The rear of a robot's base is closed by a 5 mm metal panel that carries all the connectors. The joint round it must keep out coolant to IP67 and survive being opened for service.

Measured from the panel's vertical centre line and from the floor:

- Panel: 152 mm wide, from 1 to 180 mm high, corner radius 6 mm.
- Opening in the base: about 128 mm wide, from 17 to 169 mm high. The land between the two is milled flat.
- Six M4 screws, at ±71.5 mm and at heights of 8, 91 and 174 mm.
- Round each screw a metal ring, 6 mm outside, keeps panel and base 1 mm apart.
- The screws are up to 143 mm apart, so the seal must not need much force.

800 sets a year, one per robot.

With 143 mm between screws across the top and bottom, a firm seal would bow the panel. Closed-cell nitrile foam needs little pressure. It starts at 1.5 mm and is squeezed to the 1 mm that the rings allow.

The gasket is a frame 5 mm wide that follows the panel's outline, well within the milled land. The screws stand only 4.5 mm from the panel's edge, so the frame alone would leave a gap on the inner side of each ring. I add a round eye at each screw with 2.3 mm of foam round the 6 mm hole. It keeps the seal unbroken between screw and interior. On the outer side 1.5 mm remains, enough to hold the piece together.

It is cut flat on a steel-rule die, holes included. The eyes slip over the rings and keep the floppy frame in place while the panel goes on.

CAD program (build123d, mm):

```python
"""Panel gasket."""

from math import acos, atan2, cos, degrees, hypot, radians, sin
from build123d import *

FOAM = 1.5
LIMITER = {3: 4.5, 4: 6}  # by screw size (M4 here): outside of the metal rings that keep panel and base 1 mm apart
BOX_HALF = 76
BOX_TOP = 182
PANEL_SCREWS = [(y, z) for y in (-71.5, 71.5) for z in (8, 91, 174)]


def polar(r, angle, x=0, y=0):
    return (x + r * cos(radians(angle)), y + r * sin(radians(angle)))


def arcs(shape, inset=0):
    """An outline's arcs as (x, y, radius, start angle, sweep)."""
    normals = [degrees(atan2(b[1] - a[1], b[0] - a[0]) - acos((a[2] - b[2]) / hypot(b[0] - a[0], b[1] - a[1]))) for a, b in zip(shape, shape[1:] + shape[:1])]
    return [(x, y, r - inset, normals[k - 1], (normals[k] - normals[k - 1]) % 360 - 360 * (r < 0)) for k, (x, y, r) in enumerate(shape)]


def outline(shape, inset=0):
    bows = [[polar(r, start + sweep * t, x, y) for t in (0, 0.5, 1)] for x, y, r, start, sweep in arcs(shape, inset)]
    return Face(Wire([edge for a, b in zip(bows, bows[1:] + bows[:1]) for edge in (Edge.make_three_point_arc(*a), Edge.make_line(a[2], b[0]))]))


def rounded(width, height, r, x=0, y=0):
    return [(x + a * (width / 2 - r), y + b * (height / 2 - r), r) for a, b in ((1, 1), (-1, 1), (-1, -1), (1, -1))]


PANEL = rounded(2 * BOX_HALF, BOX_TOP - 3, 6, 0, BOX_TOP / 2 - 0.5)
shape = PANEL
width = 5
screws = PANEL_SCREWS
m = 4

with BuildPart() as seal:
    with BuildSketch():
        add(outline(shape))
        add(outline([(x, y, max(r, width + 1) if r > 0 else r) for x, y, r in shape], width), mode=Mode.SUBTRACT)
        with Locations(*screws):
            Circle(LIMITER[m] / 2 + 2.3)
            Circle(LIMITER[m] / 2, mode=Mode.SUBTRACT)
        add(outline(shape), mode=Mode.INTERSECT)
    extrude(amount=FOAM)

result = seal.part
```
